Behind a pallet truck's head, a lifting plate moves up and down across an opening in the cover. Fingers and film must be kept out of the opening above that plate.

- The opening is 232 mm wide and reaches up to z 301.5 above the floor. The cover's rear face is at y 256.
- The lifting plate's front face is at y 259.5, with its middle 216 mm recessed to y 260. Its top edge, 256 mm wide, is at z 220 when lowered.
- Stroke: 80 mm upward.
- Nothing may rub on the cover at any height.
- No load but knocks from pallets and hands.
- One per truck, 200 trucks a year.

A fixed guard would stand in the lifting plate's way, so this one rides on it. It is a flat 3 mm sheet of S235, 256 mm wide and 80 high, welded to the plate's top edge.

Lowered, it reaches z 300 and closes the opening to within 1.5 mm of its upper edge. As the lift rises, the plate below takes over and the shield moves up behind the head. It overlaps the opening by 12 mm at each side. Its front is flush with the plate's outer strips and stands 0.5 mm proud of the recess between them, so the gap to the cover stays 3.5 mm throughout. Laser cutting gives the whole shape, and the top corners are rounded to 10 mm because they stand exposed when raised.

The part in FreeCAD (millimetres):

```python
"""Lift shield. Stands flush with the front of the lifting plate's outer strips, under 4 behind the cover, and keeps the opening above that plate shut over the whole stroke.

Here y is the height above the floor, and z points toward the cover from the shield's rear face, which lies at the truck's y 262.5.
"""

import FreeCAD as App
import Part
from FreeCAD import Vector

BACK_TOP = 220
BACK_CROWN = 128
SHIELD_T, SHIELD_TOP = 3, 300


shield = Part.makeBox(2 * BACK_CROWN, SHIELD_TOP - BACK_TOP, SHIELD_T, Vector(-BACK_CROWN, BACK_TOP, 0))
top_corners = [
    e for e in shield.Edges
    if abs(e.CenterOfMass.x) > BACK_CROWN - 1 and e.CenterOfMass.y > SHIELD_TOP - 1
]
shield = shield.makeFillet(10, top_corners)

result = shield
Part.show(result)
```
